- Backs up the rear end of a 5 ml syringe that serves as a toy's water cylinder. Each toy has two such cylinders: 40,000 plates a year.
- Datum: the syringe's axis, at the barrel's rear shoulder.
- Barrel: 13.7 mm outside, with a 1.5 mm rounded shoulder that rests on the plate.
- Nozzle: passes through the plate with a soft tube stretched over it, about 6.05 mm outside. The plate should steady the tube. It is threaded on before the tube is connected.
- Cheeks: 3 mm plates against both sides of the barrel, centred 8.5 mm from the axis. Each has a slot 3.8 mm high and 2.92 mm wide, centred on the axis.
- Load: up to 73 N rearward. The barrel's finger flange, held in the same cheeks, shares it.
- Room: the top of a pivot shaft lies 9.2 mm below the axis.
- No glue and no dedicated tooling.

Seventy-three newtons on a plate this small decides how much wood must stay around the hole. The piece is laser-cut from 3 mm plywood, 14 mm wide between the cheeks and 13 mm high, which clears the pivot shaft by more than 2 mm.

The 6 mm hole fits closely round the stretched tube, so the plate also supports the barrel's rear end. It leaves 7 mm of height at the weakest section. If the flange carried nothing, bending there would be about 36.5 N x 5.8 mm / 10.5 mm³ = 20 MPa. That is high enough to call for a test. The drawing therefore fixes the face grain from tab to tab, and the cutting layout may turn a plate by 180° but never by 90°. Turned the other way, only the 1 mm core of three plies would carry the bending, at 36.5 N x 5.8 mm / 1.17 mm³ = 180 MPa, and birch breaks at about 110 MPa.

One tab on each side, 4 mm high, passes through its cheek and grips the 3.8 mm slot. Shear in the tabs is 73 / (2 x 12 mm²) = 3 MPa.

The model, in CadQuery:

```python
"""End plate."""

import math
import cadquery as cq

SHEET = 3  # set to the measured thickness of each batch
LEAD = 0.5  # lead-in on tabs
LUER_D = 4
LUER_L = 9
LUER_TAPER = 0.06
LUER_ROOT = LUER_D + LUER_TAPER * LUER_L
TUBE_D = 5
TUBE_BORE = 3
CHEEK_Y = 8.5
END_PLATE_H, END_PLATE_TAB = 13, 4
NOZZLE_HOLE_D = round(math.sqrt(TUBE_D**2 - TUBE_BORE**2 + LUER_ROOT**2))


def tongue(length, span):
    """A strip along Y whose two ends are tabs with lead-ins."""
    return (
        cq.Workplane("XY")
        .rect(length, span)
        .extrude(SHEET)
        .edges("|Z")
        .chamfer(LEAD)
    )


# Cut with the sheet's face grain along X, from tab to tab
plate = (
    cq.Workplane("XY")
    .rect(2 * CHEEK_Y - SHEET, END_PLATE_H)
    .extrude(SHEET)
    .union(
        tongue(END_PLATE_TAB, 2 * CHEEK_Y + SHEET).rotate((0, 0, 0), (0, 0, 1), 90)
    )
    .faces(">Z")
    .workplane(origin=(0, 0, SHEET))
    .hole(NOZZLE_HOLE_D)
)

result = plate
```
